This part closes the front of a 60 mm servo motor, carries its main bearing and bolts the motor to the machine. We need 20,000 a year.

Datum: mounting face and shaft axis; depths run rearward, x is to the right seen from the rear, y up.

- Machine: 50 h6 pilot, 3 high; four M5 screws on a 70 circle at 45°; 60 square frame.
- Bearing 6002 (15 × 32 × 9), front face at depth 5.7, carrying 231 N radial, with 143 N axial forward or 37 N rearward. Ahead of it lie 2.0 mm of spacer, shim and cover disc, then a DIN 472 32 × 1.2 ring.
- Housing tube: starts at depth 6.5, bore 54, joint sealed to IP65. A 2 mm dowel stands 2.5 out of it at (11.5, 27.5).
- Four M3 cap screws enter from the front at (−16, 26), (−26, −16), (16, −26), (26, 16); their heads must not touch the machine.
- The winding starts at depth 16.5.

The fits need machining, but most of the shape doesn't, so at 20,000 a year this is an A380 die casting turned from both sides.

The bearing seat is 32.02 mm, for bonding. A 1.5 mm lip stops the outer ring at the rear, and a 33.7 mm groove takes the retaining ring in front. Cast recesses on both sides leave a 3.2 mm web, and the groove lies inside that web, where the metal is solid. The boss round the bearing keeps about 2.5 mm of wall and ends at 16.2, just short of the winding. Eight ribs join the boss ring to the pilot ring.

A 4 mm spigot centres the tube. Its gland is 1.2 mm deep, which squeezes a 1.5 mm O-ring by 20%. The dowel hole is 2.2 mm, since the dowel only sets the angle. Counterbores 3.1 mm deep sink the 3 mm screw heads below the mounting face.

The part in CadQuery (millimetres):

```python
"""Front shield."""

from math import radians, tan
import cadquery as cq

SLIP = 0.03
BOND_PLAY = 0.02
LEAD_IN = 0.4
CLEAR = {2: 2.2, 2.5: 2.7, 3: 3.4}
GLAND_W = 2
GLAND_DEPTH = 1.2
GLAND_LAND = 1
SPIGOT_L = 4
FRAME = 60
SCREW_NEAR, SCREW_FAR = 16, 26
FRONT_SCREWS = [(-SCREW_NEAR, SCREW_FAR), (-SCREW_FAR, -SCREW_NEAR), (SCREW_NEAR, -SCREW_FAR), (SCREW_FAR, SCREW_NEAR)]
DOWEL_AT = (11.5, 27.5)
DOWEL_HOLE_D, DOWEL_HOLE_L = 2.2, 3.5
HEAD_SINK_D, HEAD_SINK = 6, 3.1
FLANGE_T, FLANGE_R, FLANGE_DRAFT = 6.5, 5, 1
MOUNT_PCD, MOUNT_D, MOUNT_CHAMFER = 70, 5.5, 0.2
PILOT_D, PILOT_H, PILOT_BORE, NOSE_D = 50, 3, 46.4, 36
RECESS_Z, RIBS, RIB_W, RIB_Z = 0.8, 8, 2, -1.8
WEB_Z, FRONT_POCKET_D, FRONT_BOSS_D, FRONT_LIP_D, FRONT_LIP_T = 4, 48.6, 37, 27.5, 1.5
CORE_DRAFT, CAST_R = 3, 0.8
FRONT_BEARING = (15, 32, 9, 20.4)  # bore, outside, width, inner ring
FRONT_SEAT_D = FRONT_BEARING[1] + BOND_PLAY
BORE_RING_Z, BORE_RING_T, BORE_GROOVE_D, BORE_GROOVE_W = 2.5, 1.2, 33.7, 1.3
DISC_T = 0.5
BEARING_SHIM = (32, 22, 0.3)  # DIN 988, picked from 0.1 to 0.5
SPACER_T = 1.2
DISC_Z = BORE_RING_Z + BORE_RING_T
SPACER_Z = DISC_Z + DISC_T + BEARING_SHIM[2]
FRONT_BEARING_Z = SPACER_Z + SPACER_T
COLLAR_Z = FRONT_BEARING_Z + FRONT_BEARING[2]
FRONT_BOSS_Z = COLLAR_Z + FRONT_LIP_T
TUBE_FRONT_BORE = 54


def lean(length, draft):
    """What a diameter gains over a length at a draft angle."""
    return 2 * length * tan(radians(draft))


def half_section(*corners):
    """A section to revolve about z. A corner is (diameter, z), with "C" or "R" and a size for a chamfer or fillet."""
    points = [(d / 2, z) for d, z, *_ in corners]
    section = cq.Sketch().polygon(points + points[:1])
    for d, z, *edge in corners:
        if edge:
            section = section.reset().vertices(cq.selectors.NearestToPointSelector((d / 2, z, 0)))
            section = section.chamfer(edge[1]) if edge[0] == "C" else section.fillet(edge[1])
    return section.reset()


def turned(*corners):
    return cq.Workplane("XZ").placeSketch(half_section(*corners)).revolve(360, (0, 0, 0), (0, 1, 0))


def spigot(bore, root, way):
    """Corners of a spigot for a bore, from its root to its tip, with the O-ring's gland."""
    d, floor = bore - SLIP, bore - 2 * GLAND_DEPTH
    near, far = root + way * GLAND_LAND, root + way * (GLAND_LAND + GLAND_W)
    return [(d, root), (d, near), (floor, near), (floor, far), (d, far), (d, root + way * SPIGOT_L, "C", LEAD_IN)]


def drill_hole(d, depth):
    """A blind hole with a drill's point, down -z from the origin."""
    return turned((0, 0), (d, 0), (d, -depth), (0, -depth - d / 2 / tan(radians(70))))


def front_recess():
    """Corners of the cast recess between boss ring and pilot ring."""
    gain = lean(PILOT_H + RECESS_Z, CORE_DRAFT)
    return [(NOSE_D, -PILOT_H), (NOSE_D + gain, RECESS_Z, "R", CAST_R), (PILOT_BORE - gain, RECESS_Z, "R", CAST_R), (PILOT_BORE, -PILOT_H)]


def front_pocket():
    """Corners of the cast pocket between spigot and bearing boss."""
    tip = FLANGE_T + SPIGOT_L
    return [(FRONT_POCKET_D, tip), (FRONT_POCKET_D - lean(tip - WEB_Z, CORE_DRAFT), WEB_Z, "R", CAST_R),
            (FRONT_BOSS_D + lean(FRONT_BOSS_Z - WEB_Z, CORE_DRAFT), WEB_Z, "R", CAST_R), (FRONT_BOSS_D, FRONT_BOSS_Z, "R", CAST_R)]


def face_rib():
    foot = RIB_W + lean(RECESS_Z + 1 - RIB_Z, CORE_DRAFT)
    section = (
        cq.Sketch()
        .polygon([(-RIB_W / 2, RIB_Z), (RIB_W / 2, RIB_Z), (foot / 2, RECESS_Z + 1), (-foot / 2, RECESS_Z + 1), (-RIB_W / 2, RIB_Z)])
        .vertices("<Y")
        .fillet(RIB_W / 4)
        .reset()
    )
    return cq.Workplane("YZ", origin=(NOSE_D / 2 - 0.5, 0, 0)).placeSketch(section).extrude((PILOT_BORE - NOSE_D) / 2 + 1)


seat, groove_z = FRONT_SEAT_D, BORE_RING_Z + BORE_GROOVE_W
shield = (
    cq.Workplane("XY")
    .placeSketch(cq.Sketch().rect(FRAME, FRAME).vertices().fillet(FLANGE_R).reset())
    .extrude(FLANGE_T, taper=FLANGE_DRAFT)
    .cut(cq.Workplane("XY").circle(FRAME / 2 - 2).extrude(FLANGE_T))
    .union(turned(
        (seat, -PILOT_H, "C", LEAD_IN), *front_recess(), (PILOT_D, -PILOT_H, "C", LEAD_IN), (PILOT_D, 0), (FRAME - 2, 0), (FRAME - 2, FLANGE_T),
        *spigot(TUBE_FRONT_BORE, FLANGE_T, 1), *front_pocket(), (FRONT_LIP_D, FRONT_BOSS_Z), (FRONT_LIP_D, COLLAR_Z), (seat, COLLAR_Z),
        (seat, groove_z), (BORE_GROOVE_D, groove_z), (BORE_GROOVE_D, BORE_RING_Z), (seat, BORE_RING_Z)))
)

rib = face_rib()
for k in range(RIBS):
    shield = shield.union(rib.rotate((0, 0, 0), (0, 0, 1), (k + 0.5) * 360 / RIBS))

# the front face looks down -z, so its y runs backwards
front = cq.Workplane(cq.Plane(origin=(0, 0, 0), xDir=(1, 0, 0), normal=(0, 0, -1)))
shield = (
    shield.copyWorkplane(front)
    .polarArray(MOUNT_PCD / 2, 45, 360, 4)
    .cskHole(MOUNT_D, MOUNT_D + 2 * MOUNT_CHAMFER, 90, depth=FLANGE_T)
    .pushPoints([(x, -y) for x, y in FRONT_SCREWS])
    .cboreHole(CLEAR[3], HEAD_SINK_D, HEAD_SINK, depth=FLANGE_T)
    .cut(drill_hole(DOWEL_HOLE_D, DOWEL_HOLE_L).translate((*DOWEL_AT, FLANGE_T)))
)

result = shield
```
